The ends of a robot arm's joint have to be closed against rain and knocks by a cap that comes off for service. From the joint's outer face, a circuit board 88 mm across stands out 7 mm, and wires above it 39 mm within a diameter of 84 mm; other parts of the robot pass at 48 mm; a cover plate, 7 mm thick, is screwed to that face round the cap, with a bore of 130 mm that widens to 137 mm over the lowest 2 mm; from this recess a cone 1.8 mm high, 131.2 mm across at its mouth, leads into the bore. The yearly need is 160.

The cover plate can do the fastening, so the cap needs no screws of its own. A flange, 136 mm across and 2 mm thick, lies in the cover's recess and is held down by it.

Above the flange the body is 129.8 mm in diameter and carries an O-ring groove centred 5 mm up, inside the cover's plain bore. The groove's floor is 126.8 mm across, so a 2 mm cord has 1.6 mm of room and is squeezed by 20%.

From 21 mm up, the outside is 118 mm across over a 112 mm bore, which leaves a wall 3 mm thick like the top. The cap is 45 mm high: 42 mm inside for the wires, and 3 mm short of what passes outside. A 17 mm outer radius lets a knock glance off; the 14 mm inner one begins at 84 mm diameter, so it takes no height from the wires.

It is round throughout and is turned from 6061.

The part in build123d (millimetres):

```python
"""Dome."""

import math
from collections import namedtuple
from build123d import *

class Ring(namedtuple("Ring", "bore od width")):
    """Its seat and its journal are gauged to IT5, and take retaining compound as well."""
    seat = property(lambda ring: ring.od - (0.04 if ring.od > 80 else 0.02))
    journal = property(lambda ring: ring.bore + (0.02 if ring.bore > 50 else 0.01))


SLIM_140, SEAL_144 = Ring(140, 156, 8), Ring(144, 156, 4)  # shoulder
SLIM_130, SEAL_134 = Ring(130, 146, 8), Ring(134, 146, 4)  # axles, elbow
Gear = namedtuple("Gear", "name od length cup spline_t pcd screws screw screw_l boss boss_t boss_pcd boss_screws boss_screw kind ratio first")
HEAVY = Gear("Heavy", 155, 58, 115, 28, 138, 16, 6, 45, 72, 7, 54, 8, 10, "Heavy", 160, 8)
LARGE = Gear("Large", 135, 54, 102, 24, 120, 16, 6, 40, 64, 6, 50, 6, 10, "Large", 160, 5)
Pitch = namedtuple("Pitch", "gear od half ear bearing seal boss_at clutch idler_bore conduit swell")
SHOULDER_PITCH = Pitch(HEAVY, 166, 62, (63, 83), SLIM_140, SEAL_144, 48, 110, 110, -86, 0.14)
BIG_PITCH = SHOULDER_PITCH._replace(gear=LARGE, od=160, bearing=SLIM_130, seal=SEAL_134, clutch=90, swell=0.09)
DOME_D = 130
DOME_TOP = 128
DOME_FLANGE_T, DOME_RING_Z, DOME_GROOVE_W = 2, 5, 2.7


def both(size, middle=0):
    return middle - size, middle + size


def outline(*corners):
    """A sketch through corners (x, y), (x, y, radius) or (x, y, -chamfer)."""
    spots, turns = [Vector(*c[:2]) for c in corners], []
    for k, corner in enumerate(corners):
        here, size = spots[k], corner[2] if len(corner) > 2 else 0
        back, on = (spots[k - 1] - here).normalized(), (spots[(k + 1) % len(spots)] - here).normalized()
        half = math.radians(back.get_angle(on)) / 2
        leg = size / math.tan(half) if size > 0 else -size
        crown = here + (back + on).normalized() * (size / math.sin(half) - size) if size > 0 else None
        turns.append((here + back * leg, crown, here + on * leg))
    return closed(turns)


def closed(turns):
    with BuildSketch() as sketch:
        with BuildLine():
            for (start, crown, end), following in zip(turns, turns[1:] + turns[:1]):
                if (end - start).length > 1e-6:
                    Line(start, end) if crown is None else ThreePointArc(start, crown, end)
                if (following[0] - end).length > 1e-6:
                    Line(end, following[0])
        make_face()
    return sketch.sketch


def turned(*corners, mode=Mode.ADD):
    """Revolves a section with corners (diameter, z), (diameter, z, radius) or (diameter, z, -chamfer) about Z."""
    revolve(Plane.XZ * outline(*[(d / 2, *rest) for d, *rest in corners]), Axis.Z, mode=mode)


d, top, (low, high) = DOME_D - 0.2, DOME_TOP - BIG_PITCH.ear[1], both(DOME_GROOVE_W / 2, DOME_RING_Z)
with BuildPart() as dome:
    turned((112, 0), (DOME_D + 6, 0), (DOME_D + 6, DOME_FLANGE_T), (d, DOME_FLANGE_T), (d, low), (DOME_D - 3.2, low), (DOME_D - 3.2, high), (d, high), (d, 19, 3), (118, 21),
           (118, top, 17), (0, top), (0, top - 3), (112, top - 3, 14))

result = dome.part
```
